Clamped by an M12 bolt between two fork legs 98 mm apart, this part is the fixed axle on which the wheel of a trailer jack turns. From the middle of its length, the wheel's nylon hub, of 18.5 mm bore, spreads 8 kN from 45.9 mm on one side to 34 mm on the other; on that second side a 3 mm washer of 19 mm bore must be stopped with its outer face at 37.3 mm, and a brake disc of 18.4 mm bore slides as near as 40.3 mm. It runs greased, in road spray, and 10,000 are needed each year.

The sleeve has to be both spacer and bearing surface. With an outside of 18 mm and a 12.6 mm bore, it slips over the bolt and leaves a 2.7 mm wall.

Taken as a beam resting on the legs, it sees 114 N m near the middle. Its section modulus is 435 mm³, so the stress is about 260 MPa even if the bolt carries nothing. That asks for C45 rather than mild steel. It is sawn from tube, faced square to 98 mm so that the legs clamp it evenly, and zinc plated.

A turned shoulder could stop the washer, but it would need thicker tube, turned down over nearly the whole length. I cut a groove for a standard 18 mm circlip instead, 17 mm across and 1.3 wide, starting at 37.3 mm. The ring ends at 38.5, short of the disc. The groove lies near the leg, where bending has dropped to 41 N m, or 122 MPa.

CAD program (OpenSCAD, mm):

```openscad
// Axle sleeve, with one end at z = 0: the middle of its length is at z = 49,
// and the circlip's side lies above it.

$fn = 96;

FORK_W = 108;
FORK_T = 5;
AXLE_HOLE = 12.6;
SLEEVE_D = 18;
SLEEVE_L = FORK_W - 2 * FORK_T;
HUB_WASHER_T = 3;
HUB_X = 34;
CLIP_GROOVE_D = 17;
CLIP_GROOVE_W = 1.3;
CLIP_X = HUB_X + 0.3 + HUB_WASHER_T;  // leaves the nylon hub room to swell
eps = 0.01;

module ring(outside, bore, height) {
    difference() {
        cylinder(d = outside, h = height);
        translate([0, 0, -eps])
            cylinder(d = bore, h = height + 2 * eps);
    }
}

module sleeve() {
    difference() {
        ring(SLEEVE_D, AXLE_HOLE, SLEEVE_L);
        translate([0, 0, SLEEVE_L / 2 + CLIP_X])
            ring(2 * SLEEVE_D, CLIP_GROOVE_D, CLIP_GROOVE_W);
    }
}

sleeve();
```
